- One of the two side walls of a subsea arm's upper link. The inner faces are 80 mm apart.
- Datum: the shoulder axis; x toward the elbow, z up.
- At (0, 0): a pivot bush, 34 mm outside.
- At (176, -6) and (592, 65): 25 mm cylinder pins. Each cylinder puts up to 14 kN on this wall.
- Elbow axis at (594, -130), outside the wall. The next link's tail sweeps a 102 mm radius about it.
- A cheek that carries the elbow lies on the outer face, on 20 mm dowels at (440, -62) and (462, -28) and M8 screws at (537, 34) and (405, -51).
- A closed 80 x 45 mm tube with 10 mm walls ends on the inner face, centred at (85, -67.5). It must flood.
- A sensor strap is screwed on at 44 and 58 mm from the shoulder, 8° above x.
- A hose clamp lies on the inner face, held from outside by flush M5 screws at (134, -14) and (134, 76).
- Sea water; 10 a year.

Fourteen kilonewtons on a 25 mm pin settle the thickness: in 10 mm of aluminium 6061-T6 that is 14,000 / (25 x 10) = 56 MPa, with no boss needed. A flat plate then does the whole job, and it can be laser-cut and welded into the link.

The plate is 180 mm deep and ends at x = 638. Its lower front corner is cut away at 112 mm round the elbow axis, which leaves 10 mm to the sweeping tail. The rear end is rounded off behind the shoulder.

Pin, bush and dowel holes must line up with the opposite wall, so they are bored after welding, through that wall's holes. Screw holes are drilled in a jig from the outer face.

Of five 9 mm vents, the one at (90, -57) opens into the closed tube. Two countersunk M5 holes at x = 134 take a clamp for the hoses inside.

The part in FreeCAD (millimetres):

```python
"""Near side plate, lying flat: x is the brief's x, y the brief's z, and z runs from the outer face to the inner one."""

import math

import FreeCAD as App
import Part
from FreeCAD import Vector

ELBOW = (594, -130)  # in the upper arm
WALL = 10
DEPTH = 180
LEAD_IN = 0.5
MAIN_BUSH_D = 34  # ISO 3547, flanged and lined with PTFE: they run in sea water without grease
LARGE_PIN = 25
UPPER_END, UPPER_CUT_R = 638, 112
KNUCKLE_PIN, ELBOW_BASE = (592, 65), (176, -6)
VENT_D, VENTS = 9, [(90, -57), (232, 9), (232, 34), (364, -14), (356, -64)]
CLAMP_X, CLAMP_SCREWS = 134, (-14, 76)
CHEEK_BOLTS = [(537, 34), (405, -51)]
CHEEK_DOWEL_D, CHEEK_DOWELS = 20, [(440, -62), (462, -28)]  # with the knuckle pin they carry the elbow's load
STRAP_SCREWS = (44, 58)
SHOULDER_STRAP_ANGLE = 8
Z = Vector(0, 0, 1)
CLEARANCE = {3: 3.4, 4: 4.5, 5: 5.5, 6: 6.6, 8: 9, 10: 11, 12: 13.5, 16: 17.5}


def polar(r, angle):
    return r * math.cos(math.radians(angle)), r * math.sin(math.radians(angle))


def outline(*corners):
    """A face through corners (x, y) and rounded corners (x, y, r)."""
    points = [Vector(c[0], c[1], 0) for c in corners]
    turns = []
    for k, corner in enumerate(corners):
        p = points[k]
        if len(corner) == 3:
            r = corner[2]
            before = (points[k - 1] - p).normalize()
            after = (points[(k + 1) % len(points)] - p).normalize()
            half = before.getAngle(after) / 2
            back = r / math.tan(half)
            middle = p + (before + after).normalize() * (r / math.sin(half) - r)
            turns.append((p + before * back, middle, p + after * back))
        else:
            turns.append((p,))
    edges = []
    for last, turn in zip(turns[-1:] + turns, turns):
        edges.append(Part.LineSegment(last[-1], turn[0]).toShape())
        if len(turn) == 3:
            edges.append(Part.Arc(*turn).toShape())
    return Part.Face(Part.Wire(edges))


def drilled(at, way, d, depth, sink=0):
    tool = Part.makeCylinder(d / 2, depth, Vector(*at), way)
    if sink:
        tool = tool.fuse(Part.makeCone(sink / 2, d / 2, (sink - d) / 2, Vector(*at), way))
    return tool


def countersunk(at, way, screw, depth):
    return drilled(at, way, CLEARANCE[screw], depth, round(2.24 * screw + 0.1, 1))


def reamed(at, way, d, depth):
    return drilled(at, way, d, depth, d + 2 * LEAD_IN)


def tapped_through(at, way, d, depth):
    return drilled(at, way, d, depth)


STRAP_POINTS = [polar(r, SHOULDER_STRAP_ANGLE) for r in STRAP_SCREWS]


def side_holes():
    """The plate's outer face is z = 0. Only the bush goes in from the inner face."""
    return [
        reamed((0, 0, WALL), -Z, MAIN_BUSH_D, WALL),
        *[reamed((*p, 0), Z, LARGE_PIN, WALL) for p in (KNUCKLE_PIN, ELBOW_BASE)],
        *[reamed((*p, 0), Z, CHEEK_DOWEL_D, WALL) for p in CHEEK_DOWELS],
        *[drilled((*p, 0), Z, VENT_D, WALL) for p in VENTS],
        *[tapped_through((*p, 0), Z, 8, WALL) for p in CHEEK_BOLTS],
        *[tapped_through((*p, 0), Z, 6, WALL) for p in STRAP_POINTS],
        *[countersunk((CLAMP_X, y, 0), Z, 5, WALL) for y in CLAMP_SCREWS],
    ]


def upper_side():
    rear = DEPTH / 2
    plate = outline((UPPER_END, rear, 28), (28, rear, 10), (-72, 46, 25), (-62, -46, 55), (40, -rear, 120), (UPPER_END, -rear)).extrude(Z * WALL)
    return plate.cut(Part.makeCylinder(UPPER_CUT_R, WALL, Vector(*ELBOW, 0)))


part = upper_side()
for bore in side_holes():
    part = part.cut(bore)

result = part
Part.show(result)
```
